- Supports one side of the patient's thigh in a leg exerciser, hinged at the knee.
- All positions are from the knee axis, along the bar.
- The sling wraps round it: outside diameter 20, smooth, no sharp end.
- Knee hinge half, stainless steel 304: 20 mm collar ending at 34, with a spigot 16.1 in diameter and 9 long.
- At 152, on the outer side, a steel boss 12 in diameter with an 8.9 spigot, 1.2 long, carries a guiding link.
- The free end takes a standard push-in plug for 20 mm tube with a wall of 1 to 2.
- Load: 110 N from the thigh, anywhere between hinge and link.
- Disinfectant wipes daily.
- Quantity: 3,000 a year.

Strength hardly matters here. With 110 N midway between hinge and link, the moment is 110 x 152 / 4 = 4.2 N m. A 20 x 1.8 tube has a modulus of 430 mm³, so it sees 10 MPa. The neighbours decide the section: the sling wants 20 mm outside, and a 1.8 mm wall leaves a 16.4 mm bore that slips over the hinge's spigot.

I saw it from mild steel tube, since hinge half and boss are both welded on, and powder coat the finished assembly. The hinge half is stainless, so its weld to the tube takes 309L filler.

It runs from the collar at 34 to 176, so it is 142 mm long. The last 24 mm, from the boss's centre on, leave room for the weld and for the plug that covers the sawn edge. One 9 mm hole through the outer wall locates the boss's spigot, so the link's pivot is placed along the bar by the drilling jig and not by the welder. The hinge half's round spigot can still turn in the bore, so the welding fixture must hold the boss parallel to the knee axis.

The model, in build123d:

```python
"""Upper thigh tube."""

from build123d import *

UP = (Align.CENTER, Align.CENTER, Align.MIN)
TUBE_D = 20
TUBE_WALL = 1.8
COLLAR_END = 34
UPPER_END, UPPER_PIN = 176, 152
BOSS_SPIGOT_D = 9


def tube(d, wall, x0, x1):
    with BuildPart() as length:
        with BuildSketch(Plane.YZ.offset(x0)):
            Circle(d / 2)
            Circle(d / 2 - wall, mode=Mode.SUBTRACT)
        extrude(amount=x1 - x0)
    return length.part


with BuildPart() as upper:
    add(tube(TUBE_D, TUBE_WALL, COLLAR_END, UPPER_END))
    with Locations((UPPER_PIN, 0)):
        Cylinder(BOSS_SPIGOT_D / 2, TUBE_D, align=UP, mode=Mode.SUBTRACT)

result = upper.part
```
